Cables run through the middle of a robot's elbow motor, so its shaft must be hollow and clear a slowly turning 31 mm tube, which is 31.75 mm across in the shaft's first 12 mm. Measured from the reducer end, the shaft drives a keyed 44 mm bore over 0 to 32 mm. A lip seal for 45 mm runs at 33 to 40 mm, and ball bearings of 45 mm bore sit at 43 to 50 and 132 to 139 mm.

A magnet ring of 50 mm bore, glued on, fills 64 to 114 mm. A keyed brake hub of 44 mm bore lies at 146 to 170 mm, and an encoder ring of 42 mm bore, also glued, at 173 to 183 mm. Two seals, 38.1 mm outside and 3.18 mm wide, must fit in the reducer end's mouth. Peak torque is about 13 N m, at up to 3,900 rpm. Make 300 a year.

Torque hardly matters here: 13 N m gives about 1.3 MPa in a 44 by 35 mm tube. Fits, shoulders and a lasting seal track decide the shaft. It is turned from heat-treated 42CrMo4 tube, which can be hardened where the lip seal runs.

The bore is 35 mm, which leaves at least 1.6 mm all round the tube. At the reducer end it opens to 38.1 mm for 7.5 mm, room for both seals in a row.

Outside, the diameters rise from both ends to a 54 mm collar, so that every part slides on from its own side. The magnet ring stops against this collar. Shoulders of 49 and 50 mm locate the two bearings.

The keyseats are only 2.2 mm deep, for low 6 by 4 mm keys, and leave 2.3 mm of wall. All seats are ground in one holding, so that magnets, bearings and encoder run true to each other.

The part in CadQuery (millimetres):

```python
"""Rotor shaft: the hollow motor shaft of the elbow (J3). Its reducer end lies at z = 86, and z rises toward the encoder"""

import cadquery as cq

LEAD_IN = 0.5
PLAY = 0.04
SNUG = 0.01
NECK_JOINT = 222
MAGNETS = (150, 200)
BRAKE = (232, 258)
ENCODER_END = 270
J3_TUBE_TRACK = 31.75
J3_BORE_SEAL = (J3_TUBE_TRACK, 38.1, 3.18)
ROTOR_KEY = (6, 4, 18)


def contour(start, steps, side):
    """The corners (r, z) along the outside (side 1) or inside (-1) of a turned piece, with a lead-in on each edge."""
    ends, points = [start, *(z for _, z in steps)], []
    drops = lambda k, n: side * (steps[k][0] - steps[n][0]) / 2 if 0 <= n < len(steps) else 9
    for k, (d, _) in enumerate(steps):
        for n, z, way in ((k - 1, ends[k], 1), (k + 1, ends[k + 1], -1)):
            c = LEAD_IN if drops(k, n) > LEAD_IN + 0.2 else drops(k, n)
            points += [(d / 2 - side * c, z), (d / 2, z + way * c)][::way] if c > 0 else [(d / 2, z)]
    return list(dict.fromkeys((round(r, 4), round(z, 4)) for r, z in points))


ROTOR_START = 86
ROTOR_OUTSIDE = [(44 - PLAY, 118), (45 + SNUG, 136), (49, MAGNETS[0]), (50 - PLAY, MAGNETS[1]), (54, 212), (50, NECK_JOINT - 4),
                 (45 + SNUG, NECK_JOINT + 4), (44 - PLAY, BRAKE[1]), (42 - PLAY, ENCODER_END)]
ROTOR_INSIDE = [(J3_BORE_SEAL[1], 93.5), (35, ENCODER_END)]
KEYSEAT_D = 44
KEYSEAT_DEPTH = 2.2
KEYSEATS = {"reducer keyseat": 105, "brake keyseat": 245}

shaft = (
    cq.Workplane("XZ")
    .polyline(contour(ROTOR_START, ROTOR_OUTSIDE, 1) + contour(ROTOR_START, ROTOR_INSIDE, -1)[::-1])
    .close()
    .revolve(360, (0, 0, 0), (0, 1, 0))
)

width, height, length = ROTOR_KEY
keys = (
    cq.Workplane("YZ", origin=(KEYSEAT_D / 2 - KEYSEAT_DEPTH, 0, 0))
    .pushPoints([(0, z) for z in KEYSEATS.values()])
    .slot2D(length, width, 90)
    .extrude(height)
)

result = shaft.cut(keys)
```
